A robot's stand has a reject chute on its front. Its back plate lies against the column. This part closes the front and sides, so that dropped parts fall into a bin below.

Datum: the lower edge of the back plate, on its centre line.

- The back plate is flat and upright, 208 mm wide at the lower edge and widening evenly to 328 mm at 124 mm up. Above 139 mm it leans forward.
- The part is joined for good to the front of the back plate, within its outline.
- Rejects measure up to 35 mm and weigh under 0.1 kg.
- Clear outlet: at least 170 mm wide and 60 mm deep. Clear inlet: at least 250 mm wide.
- It may stand up to 90 mm forward of the back plate.
- Operators reach in to free stuck parts.
- Indoor use.

The loads are trifling, so 2 mm DC01 sheet is enough, and one blank with two bends gives the front wall and both cheeks without a seam between them.

The flat of the front wall runs from 2 to 97 mm above the datum and widens from 194 to 288 mm. The cheeks fold back from its sloping edges with a 2 mm inside radius. They are 74 mm deep over the front sheet, which leaves 72 mm clear to the back plate.

The cheeks follow the back plate's taper but stand inside it, so about 3 mm of plate shows beyond each one. That ledge takes a fillet weld from outside and leaves the inside smooth for sliding parts.

Hands reach in, so the cut edges are broken by 0.3 mm with an abrasive brush before powder coating.

CAD program (CadQuery, mm):

```python
"""Chute funnel. y runs up from the height of the back plate's lower edge, z backward from the front wall's outer face; the back plate's front lies at z = 74."""

import math
import cadquery as cq

BRUSHED_EDGE = 0.3
SHEET, BEND = 2, 2  # folded steel: thickness, inside radius
CHUTE = dict(top=328, bottom=208, taper=124, funnel=97, depth=74, inset=7)


def brush_edges(faces):
    """Breaks both sides of the cut edges among a folded sheet's faces."""
    across = lambda edge: abs(edge.Length() - SHEET) < 0.01
    cut_faces = faces.filter(lambda face: any(map(across, face.Edges())))
    return cut_faces.edges().filter(lambda edge: not across(edge)).chamfer(BRUSHED_EDGE)


def flange(start, end, height):
    """Folds a flange up from the edge start to end of a sheet that lies on z = 0, to the left of that edge."""
    along = cq.Vector(*end) - cq.Vector(*start)
    out = BEND + SHEET
    diagonal = math.sqrt(0.5)
    return (
        cq.Workplane(cq.Plane(origin=(*start, 0), xDir=(along.y, -along.x, 0), normal=along * -1))
        .moveTo(0, 0)
        .threePointArc((out * diagonal, out - out * diagonal), (out, out))
        .lineTo(out, height)
        .lineTo(BEND, height)
        .lineTo(BEND, out)
        .threePointArc((BEND * diagonal, out - BEND * diagonal), (0, SHEET))
        .close()
        .extrude(-along.Length)
    )


def funnel_side():
    low = CHUTE["bottom"] / 2 - CHUTE["inset"]
    high = low + (CHUTE["top"] - CHUTE["bottom"]) / 2 * CHUTE["funnel"] / CHUTE["taper"]
    return (low, SHEET), (high, CHUTE["funnel"])


side = flange(*funnel_side(), CHUTE["depth"])
side = brush_edges(side.faces("not <Z"))

# The face runs from the flange's root past the middle, into its mirror image
root = side.faces("<Z").val()
face = cq.Solid.extrudeLinear(root, cq.Vector(-CHUTE["top"] / 2, 0, 0))
half = side.union(cq.Workplane(obj=face))

result = half.union(half.mirror("YZ"))
```
